- Job: stop a 3.9 kg battery from rattling under a steel strap in a small indoor robot that drives over 10 mm door sills.
- Below: the battery's flat top, 100 mm across, with edges rounded to 4 mm. Its height varies a little from pack to pack.
- Above: the strap's flat crown, 20 mm wide and 101 mm long, centred across the battery and 6.7 mm above it.
- The pad must stay with the strap when the battery is taken out.
- Dry and indoors, beside electronics.
- Two straps per robot, one pad each: 6,000 a year.

The gap is 6.7 mm and the pack's height varies, so the pad has to be soft and thicker than the gap. I take 10 mm foam. Squeezed to two thirds of its thickness, it fills the gap, keeps pressing on a slightly low pack and still yields to a high one.

A rectangle of 18 × 86 mm stays 1 mm inside the strap's long edges, so glue and foam don't creep out. It also ends 7 mm short of the battery's sides, clear of their rounded edges. The corners have a 2 mm radius.

A steel-rule die cuts it from sheet in one stroke. A moulded rubber pad would need its own tool and do no more here. One face is glued to the strap, so the pad comes away with it.

The model, in build123d:

```python
"""Battery pad."""

from build123d import *

Z = Vector(0, 0, 1)
BATTERY = (100, 160, 130)
PAD_T = 10
STRAP_W = 20


def pad(w, h, r=0, at=(0, 0)):
    """A rectangle with round corners, as a face."""
    with BuildSketch() as sketch, Locations(at):
        RectangleRounded(w, h, r) if r else Rectangle(w, h)
    return sketch.face()


BATTERY_PAD = (STRAP_W - 2, BATTERY[0] - 14, 2)
face = pad(*BATTERY_PAD)
z0 = 0
z1 = PAD_T
taper = 0

way = Z if z1 > z0 else -Z
with BuildPart() as solid:
    extrude(Pos(0, 0, z0) * face, amount=abs(z1 - z0), dir=way)
    if taper:
        draft(solid.faces().sort_by(Axis.Z)[1:-1], Plane(origin=(0, 0, z0), z_dir=way), taper)

result = solid.part
```
